We need a stand for the vacuum pump in the base of a pick and place machine, 300 a year. The pump weighs 8.5 kg and runs all day. Its foot is 132 x 120 mm, with four M5 holes on 116 x 100 mm, and must sit 149 mm above the floor plate. The floor plate has four M6 threads on 186 x 110 mm, centred under the pump, with the longer side of both patterns the same way. The pump's body is up to 132 mm wide above its foot. The fitter works through an opening in front and cannot reach under the pump to hold a nut. The bay is dry and indoors.

The weight is only 83 N, so access and stiffness decide the shape. I fold one strip of 3 mm S235, 140 mm wide, into a hat: two feet, two legs and a top. It needs four bends, all of 3 mm inside radius, and no welding.

The legs stand 150 mm apart outside. The floor screws, at 93 mm from the middle, lie 18 mm outside them and clear of the pump's body, so a key reaches them straight from above. M5 self-clinching nuts sit under the top, because nobody can hold a nut there.

The legs are weakest sideways. Taken as fixed at both ends, they give about 540 N/mm, which puts the pump's sway near 40 Hz. That must be checked against the pump's running speed.

CAD program (CadQuery, mm):

```python
"""Pump stand, drawn where it stands in the machine: the floor plate's top is at z = 216, and the pump's middle at x = -385, y = -380. The front is toward -y."""

import cadquery as cq

CLEAR = {6: 6.6}  # ISO 273 medium
CLINCH = {5: 6.4}  # shank of self-clinching nuts

FLOOR_Z = 216
PUMP_AT, PUMP_STAND_Z = (-385, -380), 365


def make_pump_stand():
    (x, y), top, t = PUMP_AT, PUMP_STAND_Z, 3

    # The section of the sheet, symmetric about the pump's middle
    right = [
        (72, top - t),
        (72, FLOOR_Z),
        (108, FLOOR_Z),
        (108, FLOOR_Z + t),
        (72 + t, FLOOR_Z + t),
        (72 + t, top),
    ]
    section = [(x + u, z) for u, z in right] + [(x - u, z) for u, z in reversed(right)]
    part = cq.Workplane("XZ", origin=(0, y + 70, 0)).polyline(section).close().extrude(140)

    # Bends: 3 inside, 6 outside
    for radius, levels in ((3, (FLOOR_Z + t, top - t)), (6, (FLOOR_Z, top))):
        part = (
            part.edges("|Y")
            .filter(lambda e: abs(e.Center().x - x) < 76 and any(abs(e.Center().z - z) < 0.01 for z in levels))
            .fillet(radius)
        )

    # Clearance holes for the screws into the floor
    part = (
        part.copyWorkplane(cq.Workplane("XY", origin=(x, y, FLOOR_Z + t)))
        .rect(186, 110, forConstruction=True)
        .vertices()
        .hole(CLEAR[6], t)
    )

    # Holes for the self-clinching nuts that hold the pump
    return (
        part.copyWorkplane(cq.Workplane("XY", origin=(x, y, top)))
        .rect(116, 100, forConstruction=True)
        .vertices()
        .hole(CLINCH[5], t)
    )


result = make_pump_stand()
```
